Design the tray that closes the underside of a bench vacuum pump and houses its mains wiring. Datum: centre of the tray's underside, x across, y along, z up.

The pump's housing, 122 x 302 mm, sits at z = 33, with M4 tapped holes at (±52, ±138). End covers are held by 3.5 mm tapping screws that run along y at x = ±28, z = 5 and 26. Four feet with M4 screws stand at (±48, ±120) and carry 127 N together.

A capacitor (36 x 50 x 24) and a power supply (34 x 56 x 22) stand on the centre line at y = -88 and -8, each with M4 screws 6 mm beyond its ends. A terminal block, 40 x 36, hangs from the housing at y = 78 and must be reached from below. Corrosive liquid may drip from the housing at (±36, ±100) and must reach the bench without meeting the wiring. An earth screw is needed. We build 3,000 a year.

Everything along y keeps one section, so I extrude the tray in aluminium 6063, saw it to 302 mm, then mill, tap and powder coat it. The walls are 3 mm and the floor 4 mm, enough for M4 threads under feet and units.

Two upright ribs at x = ±28 split it into three channels. The middle one holds the wiring. The outer ones stay clear of wiring, and 6.6 mm holes at the drip points let liquid straight through.

The ribs also carry the cover screws, in round ports of 2.8 mm bore. Each port is open along one side by a 1.4 mm slot, because a closed bore that small would need a very slender core in the die.

An opening of 44 x 70 mm under the terminal block gives access, with tapped holes for a hatch. The screws to the housing are countersunk into the underside. The earth screw's place is left bare of powder.

The part in build123d (millimetres):

```python
"""The tray. Here z = 0 is the bench, 8 mm below the tray's underside; x and y are the brief's."""

from build123d import *

width, length, foot_h, base_h = 122, 302, 8, 33
drain_d, drain_x, drain_y = 6.6, 36, 100  # under the housing's drip points, through the tray's outer channels to the bench
base_wall, base_floor, port_d = 3, 4, 2.8
lower_x = 28
lower_zs = (13, 34)
hatch_y = 81
hatch_opening = (44, 70)
hatch_r = 6
hatch_pitch = 82
foot_x = 48
foot_y = 120
tie_x, tie_y = 52, 138  # base screws
units = {"Capacitor": (-88, (36, 50, 24)), "Supply": (-8, (34, 56, 22)), "Terminals": (78, (40, 36, 20))}  # the terminals hang under the housing
base_earth = (14, 132)
UP = (Align.CENTER, Align.CENTER, Align.MIN)
CUT = Mode.SUBTRACT


def four(x, y):
    return [(i * x, j * y) for j in (-1, 1) for i in (-1, 1)]


unit_screws = lambda *names: [(0, units[n][0] + s * (units[n][1][1] / 2 + 6)) for n in names for s in (-1, 1)]
tray_screws = unit_screws("Capacitor", "Supply")
hatch_screws = [(0, hatch_y + s * hatch_pitch / 2) for s in (-1, 1)]


def slab(size, r, z0, z1, draft=0, at=(0, 0)):
    """A rounded rectangle at z0 that narrows toward z1."""
    with BuildPart() as p:
        with BuildSketch(Plane.XY.offset(z0)), Locations(at):
            RectangleRounded(*size, r) if r else Rectangle(*size)
        extrude(amount=z1 - z0, taper=draft)
    return p.part


def base_section():
    with BuildSketch() as s:
        with Locations((0, foot_h + base_h / 2)):
            RectangleRounded(width, base_h, 1)
            with Locations((0, base_floor)):
                Rectangle(width - 2 * base_wall, base_h, mode=CUT)
            with GridLocations(2 * lower_x, 0, 2, 1):
                Rectangle(base_wall, base_h)
        for side in -1, 1:
            with Locations([(side * lower_x, z) for z in lower_zs]):
                Circle(4)
                Circle(port_d / 2, mode=CUT)
                Rectangle(port_d / 2, 5, rotation=-side * 55, align=(Align.CENTER, Align.MIN), mode=CUT)
    return s.sketch


with BuildPart() as p:
    extrude(Plane.XZ * base_section(), length / 2, both=True)
    with Locations(Plane((0, 0, foot_h), z_dir=(0, 0, -1), x_dir=(1, 0, 0))), Locations(four(tie_x, tie_y)):
        CounterSinkHole(4.5 / 2, 9 / 2, base_floor + 1, 90)
    with Locations(Plane.XY.offset(foot_h)):
        for d, places in (4, four(foot_x, foot_y) + tray_screws + hatch_screws + [base_earth]), (drain_d, four(drain_x, drain_y)):
            with Locations(places):
                Cylinder(d / 2, base_floor + 1, align=UP, mode=CUT)
        add(slab(hatch_opening, hatch_r, 0, base_floor + 1, at=(0, hatch_y)), mode=CUT)

result = p.part
```
